- Purpose: a coloured stripe down the outer side of an exoskeleton's right shank, one a year, for looks only.
- Datum: x outward from the body's middle, y ahead of the ankle axis, z from the floor.
- The shank cover beneath is a smooth loft. Points (x, y) on its outer side:
  - z 150: (243, −50), (251, −22), (250, 25), (242, 68)
  - z 270: (245, −46), (260, 2), (261, 48), (256, 97)
  - z 405: (249, −42), (268, 30), (278, 84), (273, 132)
  - z 454: (250, −40), (268, 32), (278, 84), (268, 120)
- The cover's top edge, at z 454, is rounded to 7 mm.
- The stripe should start high at the front and run down toward the heel.
- It gets brushed by clothing and wiped clean.

The cover curves in two directions, and a flat strip would lift at its edges. I therefore shape the back of the stripe from the cover's own surface and laser-sinter it in PA12, painted orange.

Seen from the side, it runs from (96, 436) through (4, 292) to (−28, 160), about 300 mm from end to end. The width falls from 19 mm at the top through 15 mm to 3 mm at the bottom, so it fades out toward the heel.

At 1.2 mm thick it follows the cover closely and stands out little. The upper end reaches z 440, below the rounded top edge, where it would lose its seat. The back is plain, for adhesive over its whole length.

The model, in build123d:

```python
"""Right shank trim."""

from functools import cache
from build123d import *

SHANK_COVER = {  # outlines: rear, round the outer side to the nose, and back along the calf
    110: [(202, -99), (227, -85), (241, -50), (247, -28), (247, 12), (237, 48), (218, 57), (202, 46), (196, 20), (184, -18), (170, -52), (175, -87)],
    150: [(202, -99), (227, -85), (243, -50), (251, -22), (250, 25), (242, 68), (220, 82), (202, 68), (196, 26), (184, -16), (169, -52), (174, -87)],
    270: [(201, -100), (228, -86), (245, -46), (260, 2), (261, 48), (256, 97), (230, 116), (206, 96), (196, 42), (182, -8), (164, -50), (170, -87)],
    405: [(200, -101), (229, -86), (249, -42), (268, 30), (278, 84), (273, 132), (241, 149), (210, 122), (196, 58), (181, 0), (161, -48), (168, -87)],
    454: [(200, -101), (229, -86), (250, -40), (268, 32), (278, 84), (268, 120), (239, 134), (210, 114), (196, 58), (181, 0), (161, -48), (168, -87)]}
SHANK_EDGE_R = 7
CUT, ADD, KEEP = Mode.SUBTRACT, Mode.ADD, Mode.INTERSECT


def smooth(points):
    """A closed spline through points."""
    with BuildSketch() as sketch:
        with BuildLine():
            add(Edge.make_spline([Vector(p) for p in points], periodic=True, parameters=list(range(len(points) + 1))))
        make_face()
    return sketch.sketch


def inset(points, wall):
    """The points of an anticlockwise outline, moved inward."""
    moved = []
    for k, here in enumerate(points):
        along = (Vector(points[(k + 1) % len(points)]) - Vector(points[k - 1])).normalized()
        moved.append((here[0] - along.Y * wall, here[1] + along.X * wall))
    return moved


def sliver(start, middle, end, width):
    """A curved stripe, wide at its start and pointed at its end."""
    side = (Vector(end) - Vector(start)).normalized().cross(Vector(0, 0, 1))
    with BuildSketch() as sketch:
        with BuildLine():
            a = ThreePointArc(Vector(start) + side * width[0] / 2, Vector(middle) + side * width[1] / 2, Vector(end) + side * width[2] / 2)
            b = ThreePointArc(Vector(start) - side * width[0] / 2, Vector(middle) - side * width[1] / 2, Vector(end) - side * width[2] / 2)
            Line(a @ 0, b @ 0)
            Line(a @ 1, b @ 1)
        make_face()
    return sketch.sketch


def slab(sketch, low, high, mode=ADD, plane=Plane.XY):
    """Extrudes a sketch between two heights over a plane."""
    extrude(plane.offset(low) * sketch, amount=high - low, dir=plane.z_dir, mode=mode)


def largest(shape):
    with BuildPart() as main:
        add(max(shape.solids(), key=lambda solid: solid.volume))
    return main.part


SIDE = Plane.YZ  # sketch (forward, up), height along x


@cache
def shank_skin(wall=0):
    heights = list(SHANK_COVER)
    lift = {heights[0]: -abs(wall) / 10, heights[-1]: -wall}
    with BuildPart() as skin:
        loft([Plane.XY.offset(z + lift.get(z, 0)) * smooth(inset(points, wall)) for z, points in SHANK_COVER.items()])
        fillet(skin.edges().sort_by(Axis.Z)[-1], SHANK_EDGE_R - wall)
    return skin.part


@cache
def make_right_shank_trim():
    with BuildPart() as trim:
        slab(sliver((96, 436), (4, 292), (-28, 160), (19, 15, 3)), 236, 300, plane=SIDE)
        add(shank_skin(-1.2), mode=KEEP)
        add(shank_skin(), mode=CUT)
    return largest(trim.part)


result = make_right_shank_trim()
```
